On a generator's rotor rim, 240.4 mm in diameter, 24 rows of magnets leave gaps 5.5 mm wide at the foot, and each gap needs a strip that sets the magnets' places while they are glued, 7,200 a year. A row is 140 mm long and consists of four square-cornered blocks on a 35 mm pitch, each 34.6 mm long and 8 mm thick and turned 1.25° about the shaft from the one before, to stop the rotor from cogging. Neighbouring rows have opposite poles, a glass band is later wound tightly over the magnets, and the rotor reaches about 145 °C.

The strip is a gauge that stays in the rotor. It follows the four blocks in three steps of 2.6 mm, which is 1.25° on a radius of 120.2 mm, so every magnet finds its skew against an edge and needs no measuring.

Steel would lead flux straight from one pole to the next. Glass and epoxy laminate doesn't, and it carries no eddy currents. The grade is G11, which is made for 180 °C, as common G10 is good for only about 130 °C and the rotor reaches 145 °C. It is routed from sheet, as a laser would char it.

A router leaves round inside corners, here of 2.5 mm radius, and a square magnet would ride up on them. Each step is therefore set 2.5 mm beyond the joint between two blocks, so the rounding begins where the magnet has ended.

The strip is 5.1 mm wide, which leaves a little room for glue in the 5.5 mm gap. At 6 mm thick it stays about 2 mm below the magnets' tops, so the band presses on the magnets and not on the strip.

The model, in FreeCAD:

```python
"""Magnet spacer. A stepped strip that fills the gap between two poles and sets their skew. Each step stands back from its magnet's corner."""

from math import radians, sqrt
import FreeCAD as App
import Part
from FreeCAD import Vector

CORE_LENGTH = 140
SLOTS = 72
SLOT_PITCH = 360 / SLOTS
BLOCKS = 4
SKEW_STEP = SLOT_PITCH / BLOCKS
BLOCK_PITCH = CORE_LENGTH / BLOCKS
BLOCK_STEPS = [k - (BLOCKS - 1) / 2 for k in range(BLOCKS)]
SPACER_WIDTH, SPACER_THICK, SPACER_CORNER = 5.1, 6, 2.5
RIM_D = 240.4

shift, ends = RIM_D / 2 * radians(SKEW_STEP), CORE_LENGTH / 2
levels = [-ends, *[(s + 0.5) * BLOCK_PITCH + SPACER_CORNER for s in BLOCK_STEPS[:-1]], ends]
side = [Vector(s * shift + SPACER_WIDTH / 2, y, 0) for k, s in enumerate(BLOCK_STEPS) for y in levels[k:k + 2]]

outline = []
for way in (1, -1):
    start = side[0] * way
    for root, corner in zip(side[1::2], side[2::2]):
        centre = root + Vector(SPACER_CORNER, -SPACER_CORNER, 0)
        middle = centre + Vector(-SPACER_CORNER, SPACER_CORNER, 0) / sqrt(2)
        low = (root - Vector(0, SPACER_CORNER, 0)) * way
        high = (root + Vector(SPACER_CORNER, 0, 0)) * way
        outline.append(Part.LineSegment(start, low).toShape())
        outline.append(Part.Arc(low, middle * way, high).toShape())
        outline.append(Part.LineSegment(high, corner * way).toShape())
        start = corner * way
    outline.append(Part.LineSegment(start, side[-1] * way).toShape())
    outline.append(Part.LineSegment(side[-1] * way, side[0] * -way).toShape())

spacer = Part.Face(Part.Wire(outline)).extrude(Vector(0, 0, SPACER_THICK))

result = spacer
Part.show(result)
```
